Each planet gear of a reducer turns on one of these pins. 2 mm needles roll directly on it, in two cages 10 mm wide with a 10 mm bore.

The pin sits in two steel cheeks. Measure from the floor of the stepped hole in the first cheek: that hole runs to 7 mm, reamed to 9.97 mm except for the last 0.5 mm at the floor, which is 9.8. A 6 mm vent goes on through the floor and lets the air out. The gap for gear and washers runs from 7 to 28.2 mm. The second cheek, also 9.97 mm, ends at 33.2, where a flat ring covers part of the hole. The pin goes in from that end, and there is no room for a countersink.

The gear presses with 1,556 N, 3,112 N at peak, and turns at up to 3,200 rpm in grease. With three in each reducer, we need 9,000 a year.

The needles make this pin a bearing race, so it is 100Cr6, hardened through to about 60 HRC. A plain cylinder suits turning and then centreless grinding at 9,000 a year.

At 10.00 mm it is 0.03 tight in both cheeks, and the flat ring keeps it from working out. The holes have no countersink, so the pin brings its own lead-in: 1.2 mm long, from 9.4 mm up to full size, at 14°. That taper also clears the 9.8 mm part at the hole's floor.

The length of 33 mm leaves the rear end 0.2 mm below the cheek, so the covering ring lies flat. Bending is small: 3,112 x 21.2 / 8 over 98 mm³ is 84 MPa at peak.

The part in FreeCAD (millimetres):

```python
"""Planet pin."""

import FreeCAD as App
import Part
from FreeCAD import Vector

EDGE = 0.3  # chamfer at the rear end, and depth of the lead-in on each side
PIN_D = 10
PIN_L = 33
PIN_LEAD = 1.2  # long, at 14 degrees

# The half section of the pin, turned about Z
section = Part.Face(Part.makePolygon([
    Vector(0, 0, 0),
    Vector(PIN_D / 2 - EDGE, 0, 0),
    Vector(PIN_D / 2, 0, PIN_LEAD),
    Vector(PIN_D / 2, 0, PIN_L - EDGE),
    Vector(PIN_D / 2 - EDGE, 0, PIN_L),
    Vector(0, 0, PIN_L),
    Vector(0, 0, 0),
]))
pin = section.revolve(Vector(0, 0, 0), Vector(0, 0, 1), 360)

result = pin
Part.show(result)
```
